This vertical shaft joins a tow arm's fork to two bearings of 25 mm bore and turns an angle encoder. Measured down from the upper lug's top face, the lug is 4 mm thick with a 25 mm hole, and the bearings lie at 20 to 32 and 92 to 104 mm. A sleeve ends at 126 mm, where an M20 × 1 nut, 6 mm high, clamps the stack. The encoder's 8 mm clamp ring sits at 136 to 142 mm. On top, the shaft may fill a disc's bore, 36 mm wide and 4 mm deep, but not rise above it. A jerk puts 2.6 kN on the lower lug, 24 mm below the bearing's centre. Indoor use, 300 yearly.

2.6 kN at 24 mm bends the shaft with 62 N m. At 25 mm diameter that is 41 MPa, so the bearings set the size and not the strength. I choose C45 for a durable thread and seats.

The head is 34 mm wide and 4 mm high, so it bears on the lug and ends flush with the disc. There is no room for a hexagon, so two 4 mm holes take a pin spanner.

The 24.99 mm shank ends at 124 mm, 2 mm inside the sleeve. The nut therefore always clamps the stack and never runs onto the shoulder. A relief groove leads into 8 mm of M20 × 1, and an 8 mm stub, 24 mm long, follows for the encoder.

Shank, thread and stub are turned in one chucking, so the encoder runs true. The head is faced and drilled afterwards, and the shaft is blackened.

CAD program (build123d, mm):

```python
"""Pivot shaft. Its head bears on the upper lug at z = 0; the stub turns the encoder."""

import math
from build123d import *

THROUGH = 1000
PIVOT_BEARING = (25, 32, 47, 12)
LUG_REACH = 62
SLEEVE_PROUD = 2
SHAFT_HEAD_D, SHAFT_THREAD, SHAFT_THREAD_L, STUB_D, STUB_L = 34, 20, 10, 8, 24
SPANNER_HOLES, SPANNER_D, SPANNER_DEPTH = [(-9, 0), (9, 0)], 4, 4  # for a pin spanner
DISC_T = 4
CUT = Mode.SUBTRACT


def level(z):
    """Sketch plane (x, y) at a height; it is extruded upward."""
    return Plane.XY.offset(z)


def outline(plane, *corners):
    """A polygon; a corner's third number is its radius."""
    spots, edges = [], []
    for a, b, c in zip([corners[-1], *corners], corners, [*corners[1:], corners[0]]):
        p = Vector(*b[:2])
        if len(b) < 3 or b[2] <= 0:
            spots.append((p, None, p))
            continue
        u, v = (Vector(*a[:2]) - p).normalized(), (Vector(*c[:2]) - p).normalized()
        half = math.acos(u.dot(v)) / 2
        back = b[2] / math.tan(half)
        spots.append((p + u * back, p + (u + v).normalized() * (b[2] / math.sin(half) - b[2]), p + v * back))
    for (start, crown, end), following in zip(spots, [*spots[1:], spots[0]]):
        if crown is not None:
            edges.append(Edge.make_three_point_arc(start, crown, end))
        if (following[0] - end).length > 1e-6:
            edges.append(Edge.make_line(end, following[0]))
    face = Face(Wire(edges))
    return plane * (face if face.normal_at().Z > 0 else -face)


def circles(plane, d, spots=((0, 0),)):
    return [plane * Pos(a, b) * Face(Wire.make_circle(d / 2)) for a, b in spots]


def half_section(*corners):
    """The (radius, z) outline of a turned piece."""
    return outline(Plane.XZ, *corners)


def ring_section(bore, d, z0, z1, lead=0):
    """The half section of a sleeve, with a lead-in at both ends of its bore."""
    r = bore / 2
    inside = [(r + lead, z1), (r, z1 - lead), (r, z0 + lead), (r + lead, z0)] if lead else [(r, z1), (r, z0)]
    return half_section((d / 2, z0), (d / 2, z1), *inside)


def drill(plane, d, spots=((0, 0),), depth=None):
    """Holes square to a plane: right through, or to a depth under it."""
    extrude(circles(plane, d, spots), amount=-depth if depth else THROUGH, both=not depth, mode=CUT)


SHAFT_SHOULDER = 2 - 2 * LUG_REACH - SLEEVE_PROUD

with BuildPart() as part:
    r, m, stub, head = PIVOT_BEARING[0] / 2 - 0.005, SHAFT_THREAD / 2, STUB_D / 2, SHAFT_HEAD_D / 2
    step = SHAFT_SHOULDER - SHAFT_THREAD_L
    revolve(half_section((0, step - STUB_L), (stub - 0.5, step - STUB_L), (stub, step - STUB_L + 0.5), (stub, step), (m - 1, step), (m, step + 1), (m, SHAFT_SHOULDER),
                         (r - 0.8, SHAFT_SHOULDER), (r, SHAFT_SHOULDER + 0.8), (r, 0), (head, 0), (head, DISC_T - 0.5), (head - 0.5, DISC_T), (0, DISC_T)))
    revolve(ring_section(SHAFT_THREAD - 1.6, 30, SHAFT_SHOULDER - 2, SHAFT_SHOULDER), mode=CUT)
    drill(level(DISC_T), SPANNER_D, SPANNER_HOLES, SPANNER_DEPTH)

result = part.part
```
